Spacing job on a cup carousel: three of these hold the upper ring 42 mm above the lower plate. Each stands 92 mm from the carousel's axis. Plate and ring have a 4.5 mm hole at each position; the plate is 2.5 mm thick and the ring 3 mm, and M4 × 10 screws come in from below and above. The ring's inner edge is at 70 mm radius, and the cups begin at 122 mm. A user who leans on the ring's rim with 100 N presses one post with up to 172 N, or pulls one with up to 106 N. Water and dilute reagents drip on the rack, and it is washed. The machine is built 100 times a year, so order for 300.

Length is the only dimension that matters to the neighbours, so I start from 8 mm bright bar and leave its outside as drawn. Each piece of 6061 is faced to 42 mm, chamfered 0.4 mm and tapped at both ends, then anodised black against reagents.

The M4 threads are 10 mm deep. The lower screw enters 7.5 mm and the upper one 7 mm, so neither bottoms. The drills go 12.1 mm deep from each end and leave about 18 mm of solid bar between them.

Round the thread 2 mm of wall remains. Its area is π × (4² − 2²) = 38 mm², so 172 N gives under 5 MPa. The diameter follows from the thread's wall and a firm end face rather than from strength. At 92 mm radius the post is 26 mm from the cups.

The part in CadQuery (millimetres):

```python
"""Rack post."""

import cadquery as cq

POST_D = 8
POST_L = 42
PITCH = {3: 0.5, 4: 0.7, 5: 0.8, 6: 1}
LEAD_IN = 0.4
POST_THREAD = (4, 10)


def tap(post, faces, d, depth):
    """Blind threads, drilled three pitches deeper."""
    return (
        post.faces(faces)
        .workplane(origin=(0, 0, 0))
        .cboreHole(d - PITCH[d], d, depth, depth + 3 * PITCH[d])
    )


def spacer_post(d, length, thread, depth):
    post = cq.Workplane("XY").circle(d / 2).extrude(length).edges("%CIRCLE").chamfer(LEAD_IN)
    post = tap(post, ">Z", thread, depth)
    return tap(post, "<Z", thread, depth)


result = spacer_post(POST_D, POST_L, *POST_THREAD)
```
